Gas enters a right-angle vacuum valve through a branch at 90° to its round chamber. This part joins the chamber to the port flange. Distances are from the chamber's axis, along the branch.

- Chamber: 41 mm outside, 38 mm bore, with a round 28 mm window centred on the branch. Two flat ledges in the window, at 14 mm, set the depth. The chamber's floor, 4.3 mm thick when this part is welded in, lies 0.3 mm below the window.
- Port flange: a socket 25.5 mm across that ends at 42.8 mm; flange bore 23 mm.
- Clear bore 23 mm, with nothing standing into the chamber, where a poppet moves.
- Both joints are fused from inside without filler, and should leave no crevice towards the vacuum.
- 1 bar from outside; baked to 150 °C.
- The shop cannot pull a collar out of the chamber's wall.
- Quantity: 3,000 a year.

A plain tube coped to the chamber would put the weld in the corner between the two, where an inside weld without filler is hard to make sound. I move the joint out into the chamber's wall by giving the tube a flared end.

The flare is 27.9 mm across and fills the 28 mm window. Its inner face is coped to the 38 mm bore, so nothing reaches the poppet. Above and below the branch its edge is 1.8 mm thick. Above, it meets the wall's 1.5 mm, so both melt alike. Below, they do not: the weld runs 0.3 mm above the 4.3 mm floor, in a corner, and the floor draws the heat away. There the torch must lean towards the floor, and a trial weld must be cut through at that spot to show that both edges have fused, before the batch is welded. A 2.4 mm blend joins flare and tube.

At the sides the flare ends in two flats at 14 mm, which stand on the ledges. The other end is a plain 25.4 mm tube with a 1.2 mm wall, cut square for the socket.

It is turned from thick 304L tube, and the curved end is milled.

CAD program (build123d, mm):

```python
"""Side tube. z = 0 is its end in the port flange; z runs towards the chamber (the shell), whose axis crosses at z = 42.8."""

from build123d import *

KF_L = 12.7
KF_SOCKET = 2.5
TUBE_D, BORE = 25.4, 23
ELBOW = 53
FIT = 0.1
SHELL_D = 41
SHELL_BORE = 38
SHELL_Z = 38
TUBE_FROM = KF_L - KF_SOCKET
SADDLE_D, SADDLE_BLEND = 28, 2.4
SADDLE_STOP = 14  # from the shell's axis to the ledges that the side tube stands on
SOCKET = 1
SIDE_REACH = ELBOW - TUBE_FROM
TOP_Z = 75.5
SHELL_L = TOP_Z + SOCKET - SHELL_Z


def barrel(d, z0, z1, mode=Mode.ADD):
    """A cylinder on the z axis from z0 to z1."""
    add(Solid.make_cylinder(d / 2, z1 - z0, Plane.XY.offset(z0)), mode=mode)


with BuildPart() as tube:
    with Locations((0, 0, SIDE_REACH)):
        Cylinder(SHELL_D / 2, SHELL_L, rotation=(0, 90, 180))
    barrel(TUBE_D, 0, SIDE_REACH)
    fillet(tube.edges().filter_by(GeomType.BSPLINE), SADDLE_BLEND)
    with BuildSketch():
        Circle((SADDLE_D - FIT) / 2)
    extrude(amount=SIDE_REACH - SADDLE_STOP, mode=Mode.INTERSECT)
    with Locations((0, 0, SIDE_REACH)):
        Cylinder(SHELL_BORE / 2, SHELL_L, rotation=(0, 90, 180), mode=Mode.SUBTRACT)
    barrel(BORE, 0, SIDE_REACH, Mode.SUBTRACT)

result = tube.part
```
